This part closes the underside of an indoor 240 V to 12 V transformer against a board, and keeps mains and output wiring apart; 20,000 are needed a year, within 95 mm of width. Heights run from the board, x across and y towards the cord from the middle: the cover's 2.2 mm skirt, 81 × 143 mm outside, ends 2.2 mm up, its bosses for 2.9 × 9.5 mm screws (heads 5.5 × 2.4 mm) end 4.7 mm up on 62 × 101 mm, and its tubes for 4 mm wall screws land 2.2 mm up on 62 × 119 mm. The coil hangs to 2.8 mm up (4.1 mm at x = 2), 56 mm long in y, with mains leads left of x = 2 and output leads right of it, under resin 16.2 mm up; a terminal block 6 mm up at x = ±6.5, y = −69 to −51 pushes down with 100 N, and the cord's 8 × 7.4 mm neck crosses the +y end 7.3 mm up.

The base must locate the cover, take the driver's push and divide the wiring. It is a straight-pull moulding in flame-retardant polycarbonate, 86 × 148 mm with a 2.2 mm floor.

- The rim stands 0.3 mm outside the skirt and ends at 7.3 mm, the cord's middle, so an open notch holds half the neck. Low ribs inside the skirt complete a groove for its long sides.
- Pads rise to meet the screw bosses. The heads sink 2.7 mm from below, clear of the board, and leave 2 mm of plastic under them.
- A 1.4 mm wall, its top 15.3 mm up, runs along x = 2 and turns to opposite sides at y = ±32. The mains wiring keeps the left and the cord's end. The wall dips to 3.8 mm to pass under the coil.
- Two flat-topped ribs, 6 mm up, carry the terminal block directly below its screws.

CAD program (CadQuery, mm):

```python
"""Base."""

from math import radians, tan
import cadquery as cq

BASE_W, BASE_L, RIM_H, BASE_R, BASE_DRAFT = 86, 148, 7.3, 2, 3
FLOOR, RIM_T = 2.2, 2.2
WIDE_PLAY = 0.3
RIB, DRAFT, FINE_DRAFT = 1.4, 1, 0.6
LIP_L, LIP_H = 130, 2  # inner side of the groove that the cover stands in
BARRIER_W, BARRIER_Y, BARRIER_Z, BARRIER_LEAD = 75, 32, 15.3, 8  # wall between the 240 V and the 12 V wiring
MOUNT_D, MOUNT_PITCH = 4.5, (62, 119)  # ISO 273 clearance holes for four 4 mm wall screws
CASE_PITCH = (MOUNT_PITCH[0], 101)
SINK_D, SINK_Z, SINK_HOLE_D, PAD_D, PAD_Z = 6, 2.7, 3.3, 9, 4.7  # the heads of the 2.9 mm case screws lie sunk in the base's underside
WALL, EDGE_R = 2.2, 0.7
COVER_W = BASE_W - 2 * (RIM_T + WIDE_PLAY)
BOX_Z = 72.5
SEAT_H = 0.7
STACK = 52
CORE_Z = BOX_Z - WALL - SEAT_H - STACK / 2
PRIMARY_W = 18.8
SECONDARY_W = 14.9
FLANGE = (53.8, 79)
DIVIDER_X = (PRIMARY_W - SECONDARY_W) / 2
SHROUD_T = 0.9
POLE_PITCH, SCREW_Y, WIRE_Z = 13, -63, 12.5
TUNNEL_L = 16
TUNNEL_FRONT = 4
TUNNEL_UNDER = 5
BLOCK_WALL = 1.5
BLOCK_FRONT = 5.9
BLOCK_Z = WIRE_Z - TUNNEL_UNDER - BLOCK_WALL
BLOCK_BACK = TUNNEL_L - TUNNEL_FRONT
NECK_W = 8
NECK_H = 7.4


def slope(degrees):
    return tan(radians(degrees))


def frustum(width, length, z0, z1, draft, x=0, y=0):
    """A drafted block, with the given sizes at z0."""
    return cq.Workplane("XY", origin=(x, y, z0)).rect(width, length).extrude(z1 - z0, taper=draft)


def rounded(width, length, radius):
    return cq.Sketch().rect(width, length).vertices().fillet(radius)


def base_form():
    # drawn at the rim, narrowing down to the underside
    rim = cq.Plane(origin=(0, 0, RIM_H), xDir=(1, 0, 0), normal=(0, 0, -1))
    form = cq.Workplane(rim).placeSketch(rounded(BASE_W, BASE_L, BASE_R)).extrude(RIM_H, taper=BASE_DRAFT)
    sinks = (
        cq.Workplane("XY")
        .rarray(*CASE_PITCH, 2, 2)
        .circle(SINK_D / 2 + SINK_Z * slope(DRAFT))
        .extrude(SINK_Z, taper=DRAFT)
    )
    return form.cut(sinks)


def barrier():
    """Runs from the left wall, under the bobbin's divider, to the right wall: the cord and the primary lie behind it, the terminals in front."""
    wall = frustum(RIB, 2 * BARRIER_Y, FLOOR, BARRIER_Z, FINE_DRAFT, x=DIVIDER_X)
    wall = wall.cut(
        frustum(BASE_W, FLANGE[0] + 2 * SHROUD_T, CORE_Z - FLANGE[1] / 2 - WIDE_PLAY, BARRIER_Z, -BARRIER_LEAD)
    )
    for side in (-1, 1):
        start, end = DIVIDER_X - side * RIB, side * BARRIER_W / 2
        wall = wall.union(
            frustum(abs(end - start), RIB, FLOOR, BARRIER_Z, FINE_DRAFT, x=(start + end) / 2, y=side * BARRIER_Y)
        )
    return wall


def make_base():
    cavity = (
        cq.Workplane("XY", origin=(0, 0, FLOOR))
        .placeSketch(rounded(BASE_W - 2 * RIM_T, BASE_L - 2 * RIM_T, EDGE_R))
        .extrude(RIM_H - FLOOR, taper=-DRAFT)
    )
    pads = (
        cq.Workplane("XY", origin=(0, 0, FLOOR))
        .rarray(*CASE_PITCH, 2, 2)
        .circle(PAD_D / 2)
        .extrude(PAD_Z - FLOOR, taper=DRAFT)
    )
    base = base_form().cut(cavity.cut(pads))
    base = base.cut(frustum(NECK_W, 3 * RIM_T, RIM_H - NECK_H / 2, RIM_H, -DRAFT, y=BASE_L / 2))
    for side in (-1, 1):
        lip_x = side * (COVER_W - 2 * (WALL + WIDE_PLAY) - RIB) / 2
        base = base.union(frustum(RIB, LIP_L, FLOOR, FLOOR + LIP_H, DRAFT, x=lip_x))
    base = base.union(barrier())
    for side in (-1, 1):  # flat-topped ribs under the terminal block take the driver's push
        base = base.union(
            frustum(
                RIB, BLOCK_FRONT + BLOCK_BACK, FLOOR, BLOCK_Z, DRAFT,
                x=side * POLE_PITCH / 2,
                y=SCREW_Y + (BLOCK_BACK - BLOCK_FRONT) / 2 + WIDE_PLAY,
            )
        )
    mount_holes = cq.Workplane("XY").rarray(*MOUNT_PITCH, 2, 2).circle(MOUNT_D / 2).extrude(FLOOR)
    case_holes = cq.Workplane("XY").rarray(*CASE_PITCH, 2, 2).circle(SINK_HOLE_D / 2).extrude(PAD_Z)
    return base.cut(mount_holes).cut(case_holes)


result = make_base()
```
